- Job: joins the two walls of a swinging neck at its main pivot and carries its two bearings. Two a year.
- Walls: 3 mm sheet, inner faces 71.92 mm apart. Around the axis each has a 19 mm hole, four 3.4 mm holes on a 21.8 mm square, and two dowel holes 30.6 mm apart on the level centreline, 3.02 mm in front and 3.2 mm behind.
- Bearings: 6901, 12 x 24 x 6 mm. Between their inner rings sits a spacer, 15 mm outside and 59.82 mm long.
- The inner rings are clamped hard on a fixed 12 mm shaft; this clamping must not load the balls.
- A flange of the neck lies 21.0 mm above the axis.
- Load: 470 N radially on each bearing, from a sideways push on the nose.

Two bearings in separate sheet walls would never line up, so one turned 6061 barrel carries both and also ties the walls together. It is 71.92 mm long and 37 mm in diameter, which stays 2.5 mm below the flange.

The seats are bored to an M7 fit. The left one is 6.05 mm deep, so the wall's smaller hole traps that bearing and it locates the neck. The right one is 6.35 mm deep. Its bearing stops on the spacer instead of a shoulder, so clamping the inner rings does not squeeze the balls.

The through bore is 15.5 mm and centres the spacer. Behind each seat it is relieved to 20 mm for 1 mm, clear of the fixed inner ring.

Each end has four M3 threads, with 1.9 mm of metal toward the seat and 1.6 mm outside. Two reamed 2.98 mm holes grip 3 mm dowels, which take the side load off the screws.

The part in CadQuery (millimetres):

```python
"""Neck bearing housing. Origin on the pivot axis, midway between the walls: z toward the right wall, x along the level centreline with the dowels."""

import cadquery as cq

PLATE = 3.04
PITCH = {3: 0.5, 4: 0.7, 5: 0.8, 6: 1, 10: 1.25}  # M10 is the fine thread of piston rods
LEAD_IN = 0.4
SEAT_PRESS = 0.01
NECK_HALF = 39
NECK_BEARING = (12, 24, 15.8)
HOUSING_D = 37
HOUSING_SQUARE = 21.8
HOUSING_TAP = 7
SHOULDER = 2
SEAT_DEPTH = 6.05
SEAT_FLOAT = 0.3  # the right seat is so much deeper: its bearing stops on the spacer, and the shaft's screws do not clamp through the balls
SPACER_WALL, SPACER_PLAY, RING_RELIEF = 1.5, 0.5, 1  # a housing's bore centres its spacer, and is relieved behind each inner ring
DOWEL = 3
DOWEL_PITCH = 30.6
DOWEL_SUNK = 5.5
DOWEL_FIT = 0.02
UNREAMED = 0.5
NECK_IN = NECK_HALF - PLATE


def blind_hole(d, depth):
    """A tapped hole, with its tapping drill's run-on and point."""
    core, run_on = round(d - PITCH[d], 1), depth + 3 * PITCH[d]
    half = [(0, 0), (d / 2, 0), (d / 2, -depth), (core / 2, -depth), (core / 2, -run_on), (0, -run_on - 0.3 * core)]
    return cq.Workplane("XZ").polyline(half).close().revolve(360, (0, 0, 0), (0, 1, 0)).val()


def spacer_d(bearing):
    return bearing[0] + 2 * SPACER_WALL


bearing = NECK_BEARING

seat = bearing[1] - SEAT_PRESS
ends = (
    cq.Workplane(cq.Plane(origin=(0, 0, NECK_IN), xDir=(1, 0, 0), normal=(0, 0, 1))),
    cq.Workplane(cq.Plane(origin=(0, 0, -NECK_IN), xDir=(1, 0, 0), normal=(0, 0, -1))),
)

part = (
    cq.Workplane("XY")
    .circle(HOUSING_D / 2)
    .circle((spacer_d(bearing) + SPACER_PLAY) / 2)
    .extrude(NECK_IN, both=True)
)
for end, depth in zip(ends, (SEAT_DEPTH + SEAT_FLOAT, SEAT_DEPTH)):
    part = (
        part.copyWorkplane(end)
        .circle(seat / 2)
        .cutBlind(-depth)
        .copyWorkplane(end)
        .circle(bearing[1] / 2 - SHOULDER)
        .cutBlind(-depth - RING_RELIEF)
    )
part = part.faces("<Z or >Z").edges().chamfer(LEAD_IN)

tapped = blind_hole(3, HOUSING_TAP)
for end in ends:
    part = (
        part.copyWorkplane(end)
        .rarray(HOUSING_SQUARE, HOUSING_SQUARE, 2, 2)
        .cutEach(lambda loc: tapped.moved(loc), True)
        .copyWorkplane(end)
        .rarray(DOWEL_PITCH, 1, 2, 1)
        .circle((DOWEL - DOWEL_FIT) / 2)
        .cutBlind(-DOWEL_SUNK - UNREAMED)
        .copyWorkplane(end)
        .rarray(DOWEL_PITCH, 1, 2, 1)
        .circle((DOWEL - 0.2) / 2)
        .cutBlind(-DOWEL_SUNK - 3 * UNREAMED)
    )

result = part
```
